- Holds a 17 g motor in the open neck of its gearbox when the robot is knocked, and comes off by hand for repair.
- Datum: centre of the motor's flat rear face; z forward, towards the gearbox.
- Rear boss: 9.8 mm diameter, 2 mm high.
- Motor sides: flats 15 mm apart. The gearbox neck's flats, further forward, are 17.4 mm apart.
- One lug on each neck flat: 3 mm wide, from z = 15.9 to its catching edge at z = 18.1. A barb overhangs that edge by 1.2 mm, from 9.7 to 11.1 mm off the axis.
- Gearbox shoulder: z = 24.8.
- Two live solder tabs stand out of one flat, 11.8 mm apart inside, about 4 mm forward of the rear face.
- 4,000 a year; indoor use, 10 to 35 °C.

It has to pull constantly, spring over a barb by hand, and lie between live tabs. A steel clip could short them, so the strap is soft polyurethane, moulded in one piece.

The band is 9.6 mm wide, which leaves 1.1 mm to each tab. The rear boss is wider than that and would cut the band in two, so over the rear face it swells to a 16 mm ring with a 10 mm hole. The boss then keeps the strap centred.

The legs are 0.8 mm thick and 17.5 mm apart inside, so they lie along the neck and slip under the barbs with 0.15 mm to spare. Each has a 3.4 x 4 mm window whose catching edge is moulded at z = 17.7. Hooked at 18.1, each leg is stretched by 0.4 mm and keeps the motor seated.

The legs end at z = 22.6, short of the shoulder, with 2 mm rounded corners that leave an end to lift.

The part in OpenSCAD (millimetres):

```openscad
/*
Motor strap.

Origin at the centre of the motor's flat rear face, as in the brief, but z points backward, away from the gearbox: the legs run to -z.
BOX_TOP and the places named _Y are measured from the wheel's axle toward the motor.
*/

$fn = 96;
eps = 0.01;

BOX_TOP = 25.8;
NECK_FLAT = 8.7;
LUG_W = 3;
LUG_Y = 32.5;
CAP_TOP = 24.8;
STRAP_T = 0.8;
STRAP_W = 9.6;
STRAP_RING = 16;
STRAP_HOLE = 10;
STRAP_BEND = 2.25;
STRAP_END_Y = 28;
STRAP_HALF = NECK_FLAT + 0.05;
STRAP_CORNER = 2;
STRAP_WINDOW = [LUG_W + 0.4, 4];
STRAP_HOOK_Y = LUG_Y + 0.4;  // each leg is stretched by 0.4

flat = STRAP_HALF - STRAP_BEND;
drop = BOX_TOP + CAP_TOP - STRAP_END_Y;

module rounded_rectangle(size, r) {
    offset(r = r)
        square([size[0] - 2 * r, size[1] - 2 * r], center = true);
}

// The bent strip seen from the front, longer than the finished legs.
module bend_profile() {
    translate([0, -drop])
        difference() {
            rounded_rectangle([2 * (STRAP_HALF + STRAP_T), 2 * (drop + STRAP_T)], STRAP_BEND + STRAP_T);
            rounded_rectangle([2 * STRAP_HALF, 2 * drop], STRAP_BEND);
        }
}

// The legs seen from the side, with rounded ends and the window for the lug.
module leg_profile() {
    difference() {
        hull() {
            for (side = [-1, 1])
                translate([side * (STRAP_W / 2 - STRAP_CORNER), STRAP_CORNER - drop])
                    circle(STRAP_CORNER);
            translate([-STRAP_W / 2, 0])
                square([STRAP_W, STRAP_T + 1]);
        }
        translate([-STRAP_WINDOW[0] / 2, STRAP_HOOK_Y - BOX_TOP - CAP_TOP])
            square(STRAP_WINDOW);
    }
}

module strap() {
    difference() {
        union() {
            intersection() {
                rotate([90, 0, 0])
                    linear_extrude(STRAP_W + 2, center = true)
                        bend_profile();
                rotate([90, 0, 90])
                    linear_extrude(4 * STRAP_HALF, center = true)
                        leg_profile();
            }
            linear_extrude(STRAP_T)
                intersection() {
                    circle(STRAP_RING / 2);
                    square([2 * flat, STRAP_RING + 2], center = true);
                }
        }
        translate([0, 0, -eps])
            cylinder(h = STRAP_T + 2 * eps, r = STRAP_HOLE / 2);
    }
}

strap();
```
